A bench robot stands on this part. Heights are from the mounting face.

Below: four M8 on a 132 circle at 45° to the axes, and two 8 mm dowels on that circle at 0° and 180°, standing up 8. Above: the first joint's face lies at 86. Its spigot, 99.97 across, reaches 12 down and has an O-ring, sixteen radial M4 threads at 79.75, the first at 11.25°, and a notch for a 3 mm pin at 76.5 and 0°. The joint is 116 across, and a rubber band 12.5 wide and 1.5 thick must lie flush over the screws. At 90° and height 50 a cable socket screws in (M20 x 1.5, flange 26), and its leads turn up inside. The underside is shut by a disc 118 across, 2.5 thick, whose plug seals in a 105 bore; it has four M3 on a 112 circle, at 0°, 90°, 180° and 270°.

It takes 200 N m in twist and in tilting, in a lab, splash-proof. We build 500 a year.

The shape is a hollow turned body with a few milled places, so I take 6061-T6 bar, turn it, mill it and paint it. At 500 a year a casting would still need nearly all these faces machined.

The base is 150 across and 9 thick at its edge, then flares in to 116 at height 30. Four pockets, 15 wide, give the M8 heads a flat at height 12, and the heads just clear the barrel, so a key goes straight down. Tilting of 200 N m puts under 1 kN on a bolt.

The top is bored 100 for the spigot. Its wall there is 6.5 under a 113 seat, countersunk for the M4 screws, which pull it onto the spigot. On that seat the 1.5 thick band comes to 116 and lies flush; on a 112 seat it would come to 115, 0.5 below the 116 on either side. Below that the bore is 105, leaving 5.5 of wall. A 28 spot face gives the socket a flat to seal on. The underside is recessed 6, so the closing disc and its screw heads stay above the bench.

The model, in build123d:

```python
"""Foot."""

import math
from functools import cache
from build123d import *

SHOULDER_HIGH = 160  # J2 above the foot's face
PITCH = {2.5: 0.45, 3: 0.5, 4: 0.7, 6: 1, 8: 1.25, 10: 1.5}
CLEAR = {2.5: 2.9, 3: 3.4, 4: 4.5, 6: 6.6, 8: 9, 10: 11}
SUNK_HEAD = {3: (6.72, 2), 4: (8.96, 2.5), 8: (17.92, 5)}  # ISO 10642: head, key
LEAD = 0.5  # lead-in chamfer
SLIP = 0.03
TIGHT = 0.015
PORT_PIN = 3
PIN_BACK = 2.5
SINK = 0.25  # countersunk heads on a round face lie this far below it
JOINT_SIZES = dict(  # J1 to J3, J4 to J6
    d=(116, 78),  # housing
    wall=(4, 3.5),
    out=(74, 63),  # origin to the output face
    port=(72, 52),  # origin to the port face
    blend=(3, 3),  # between barrel and port
    rim=(4, 3),  # the bright edge of the output flange
    cap_d=(121, 83),  # cover, ring and lid
    cover_low=(39, 27.5),  # the cover's slanted edge, on the axis
    ring_z=(76, 58.5),
    ring_h=(8, 7),
    lid_edge=(5, 4),
    lid_h=(7, 5.5),
    post_r=(46, 30.5),
    top_post=(10, 9),
    leg=(37, 35),  # under the encoder plate
    band_w=(12.5, 11),
    band_t=(1.5, 1.2),
    port_screws=(16, 8),  # radial, under the seam band
    port_room=(106, 70),  # inside the port's neck
    spigot_d=(100, 68),
    spigot_l=(12, 10),
    spigot_bore=(86, 56),
    m=(4, 3),  # screws of gear, flange and port
    screws=(12, 8),  # gear to housing
    spline_screws=(16, 8),  # output flange to gear
    first_screw=(0, 22.5),
    gear_d=(110, 70),  # hat-type strain wave gear, sizes 25 and 14
    gear_pcd=(102, 64),
    spline_d=(85, 50),
    spline_pcd=(77, 44),
    spline_w=(10, 6),
    teeth_d=(63.5, 35.5),
    race_d=(90, 54),  # circle of the crossed rollers
    race_w=(20, 12),
    hat_t=(3, 2.5),
    flange_t=(10, 7.5),  # output face to the gear
    dust_w=(4, 3),
    nose_seal=((30, 37, 4), (16, 22, 3)),  # bore, outside, width
    gear_seal=((35, 47, 5), (20, 32, 5)),
    spline_ring=((66, 1.5), (37, 0.6)),  # O-rings that shut the grease in, at flange and housing: bore, cord
    hat_ring=((93, 1.5), (57, 1)),
    front=((35, 47, 7), (20, 32, 7)),  # rotor bearings
    bore_snap=((48.2, 2.3, 1.5), (32.8, 1.5, 1.2)),  # flat wire snap rings at the front bearing's outer ring: groove, wall, thickness
    shaft_snap=((33.8, 2.3, 1.5), (19.2, 1.75, 1.2)),  # at its inner ring
    cam_snap=((30.8, 2.3, 1.5), (17.2, 1.75, 1.2)),  # and at the wave generator
    cam_recess=(4.5, 3),  # the wave generator's hub is set back for that ring
    cam_hub=(5.5, 4),  # and stands out behind
    rear=((30, 42, 7), (17, 26, 5)),
    steady=((25, 32, 4), (15, 21, 4)),  # bearing of the output encoder ring
    wave=((35, 41.6, 0.5), (21.4, 25.6, 0.3)),  # wave spring: bore, outside, sheet
    wave_h=(2, 1.4),
    web=(9, 7),
    stator_d=(76, 50),
    stator_bore=(56, 35),
    stack=(22, 14),
    winding=(5, 4),
    stator_z=(-8, -13),
    rotor_bore=(40, 26),
    poles=(16, 20),
    plate_z=(21, 7),  # seat of the bearing plate
    plate_t=(6.5, 4),
    rib_r=(47, 30.5),
    cam_seat=(32, 18),  # the wave generator's seat
    tail_d=(29, 16),  # seat of brake and motor encoder
    shaft_bore=(24, 13),
    tube_d=(22, 12),  # guard tube
    tube_bore=(19, 10),
    brake_d=(72, 48),
    brake_h=(18, 16),
    brake_pcd=(64, 40),
    track_d=(54, 38),  # motor encoder ring
    coil_r=(33, 21),  # the motor lead leaves the windings here
    lead_r=(50, 32),  # and rises here
    motor_d=(4, 2.6),
    motor_bend=(12.5, 8),
    motor_plug=("Motor plug", "Wrist motor plug"),
    window=((48, -8, 30), (28, -6, 20)),  # from the port into the barrel: wide, from, to
    power_d=(4.5, 3.4),  # 48 V pair
)


class Joint:
    """One size of joint, as far as the foot meets it."""

    def __init__(self, name, column):
        self.name = name
        size = {key: pair[column] for key, pair in JOINT_SIZES.items()}
        self.d, self.out, self.m = size["d"], size["out"], size["m"]
        self.band_w, self.band_t = size["band_w"], size["band_t"]
        self.spigot_d, self.spigot_l = size["spigot_d"], size["spigot_l"]
        self.port_screws = size["port_screws"]
        self.screw_back = self.band_w / 2  # port face to its screws
        self.port_angles = [(k + 0.5) * 360 / self.port_screws for k in range(self.port_screws)]


L = Joint("Large", 0)
FOOT_D, FOOT_H = 150, SHOULDER_HIGH - L.out
FOOT_EDGE, FOOT_FLARE, FOOT_BORE = 9, 30, 105
FOOT_BAND_SEAT = L.d - 2 * L.band_t  # the band lies flush with the joint
FOOT_PCD, FOOT_BOLTS, FOOT_SEAT, FOOT_POCKET = 132, (45, 135, 225, 315), 12, 15
FOOT_DOWELS, FOOT_DOWEL, FOOT_DOWEL_DEEP = (0, 180), (8, 16), 9
SOCKET_Z = 50
SOCKET_M = 20
SOCKET_FLAT = 56
SOCKET_SPOT = 28
FOOT_RECESS = (119, 6)
FOOT_COVER_PCD = 112
FOOT_COVER_SCREWS = (0, 90, 180, 270)
FOOT_COVER_THREAD = 7
FLIP = Rot(180, 0, 0)
DOWN = (Align.CENTER, Align.CENTER, Align.MAX)


def polar(r, angle, z=0):
    return Vector(r * math.cos(math.radians(angle)), r * math.sin(math.radians(angle)), z)


def around(r, angles, z=0):
    """Places on a bolt circle, x outward."""
    return [Location(polar(r, a, z), (0, 0, a)) for a in angles]


def radial(r, angles, z=0):
    """Places on a round face, z outward."""
    return [Location(Plane(polar(r, a, z), x_dir=(0, 0, 1), z_dir=polar(1, a))) for a in angles]


def chamfered(corners):
    """A section's corners (diameter, z[, chamfer]) as points (radius, z)."""
    plain, points = [Vector(c[0] / 2, c[1]) for c in corners], []
    for k, (corner, at) in enumerate(zip(corners, plain)):
        beside = (plain[k - 1], plain[(k + 1) % len(plain)])
        points += [at + (p - at).normalized() * corner[2] for p in beside] if len(corner) > 2 else [at]
    return [(round(p.X, 4), round(p.Y, 4)) for p in points]


def turned(corners):
    """The solid of revolution of a section."""
    with BuildPart(mode=Mode.PRIVATE) as part:
        with BuildSketch(Plane.XZ):
            with BuildLine():
                Polyline(chamfered(corners), close=True)
            make_face()
        revolve(axis=Axis.Z)
    return part.part


def drilled(m):
    """How far the tap drill runs on under a blind thread."""
    return 4 * PITCH[m]


def tapped(m, deep):
    """A blind thread at the current places, with its tap drill."""
    Cylinder(m / 2, deep, align=DOWN, mode=Mode.SUBTRACT)
    Cylinder((m - PITCH[m]) / 2, deep + drilled(m), align=DOWN, mode=Mode.SUBTRACT)


def bored(d, deep):
    Cylinder(d / 2, deep, align=DOWN, mode=Mode.SUBTRACT)


def reamed(d, deep):
    """A blind hole, with its drill's further way."""
    bored(d, deep)
    bored(round(d) - 0.2, deep + 0.6)


def countersunk(m, deep, sink=0):
    """The seat of an ISO 10642 head at the current places, with its clearance hole."""
    mouth = SUNK_HEAD[m][0] + 2 * sink
    add(turned([(0, -deep), (CLEAR[m], -deep), (CLEAR[m], (CLEAR[m] - mouth) / 2), (mouth + 1, 0.5), (0, 0.5)]), mode=Mode.SUBTRACT)


def port_pin(seat, j):
    """Where the clocking pin goes through a port's wall."""
    return radial(seat / 2, [0], PIN_BACK - j.spigot_l)[0]


def port_holes(face, seat, j):
    with Locations([face * at for at in radial(seat / 2, j.port_angles, -j.screw_back)]):
        countersunk(j.m, 7, SINK)
    with Locations(face * port_pin(seat, j)):
        bored(PORT_PIN - TIGHT, 7)


def notch(angle, inner, wide, z, high):
    """A round-ended slot from the rim inward."""
    with BuildPart(mode=Mode.PRIVATE) as part:
        with BuildSketch(Plane.XY.offset(z)):
            with Locations(around(inner + 30, [angle])):
                SlotOverall(60, wide)
        extrude(amount=high)
    return part.part


FOOT_SECTION = [(FOOT_BORE, FOOT_RECESS[1], LEAD), FOOT_RECESS, (FOOT_RECESS[0], 0, LEAD), (FOOT_D, 0, LEAD), (FOOT_D, FOOT_EDGE), (L.d, FOOT_FLARE), (L.d, FOOT_H - L.band_w), (FOOT_BAND_SEAT, FOOT_H - L.band_w), (FOOT_BAND_SEAT, FOOT_H, 0.3),
                (L.spigot_d, FOOT_H, LEAD), (L.spigot_d, FOOT_H - L.band_w - 1), (FOOT_BORE, FOOT_H - L.band_w - 3)]
FOOT_COVER = Pos(0, 0, FOOT_RECESS[1]) * FLIP


@cache
def make_foot():
    with BuildPart() as part:
        add(turned(FOOT_SECTION))
        for angle in FOOT_BOLTS:
            add(notch(angle, (FOOT_PCD - FOOT_POCKET) / 2, FOOT_POCKET, FOOT_SEAT, FOOT_FLARE), mode=Mode.SUBTRACT)
        with Locations(around(FOOT_PCD / 2, FOOT_BOLTS, FOOT_SEAT)):
            bored(CLEAR[8], FOOT_SEAT)
        with Locations([FLIP * at for at in around(FOOT_PCD / 2, FOOT_DOWELS)]):
            reamed(FOOT_DOWEL[0] + SLIP, FOOT_DOWEL_DEEP)
        with Locations(radial(SOCKET_FLAT + 5, [90], SOCKET_Z)):
            bored(SOCKET_SPOT, 5)
            bored(SOCKET_M, 12)
        port_holes(Pos(0, 0, FOOT_H), FOOT_BAND_SEAT, L)
        with Locations([FOOT_COVER * at for at in foot_cover_screws()]):
            tapped(3, FOOT_COVER_THREAD)
    return part.part


def foot_cover_screws(z=0):
    return around(FOOT_COVER_PCD / 2, FOOT_COVER_SCREWS, z)


result = make_foot()
```
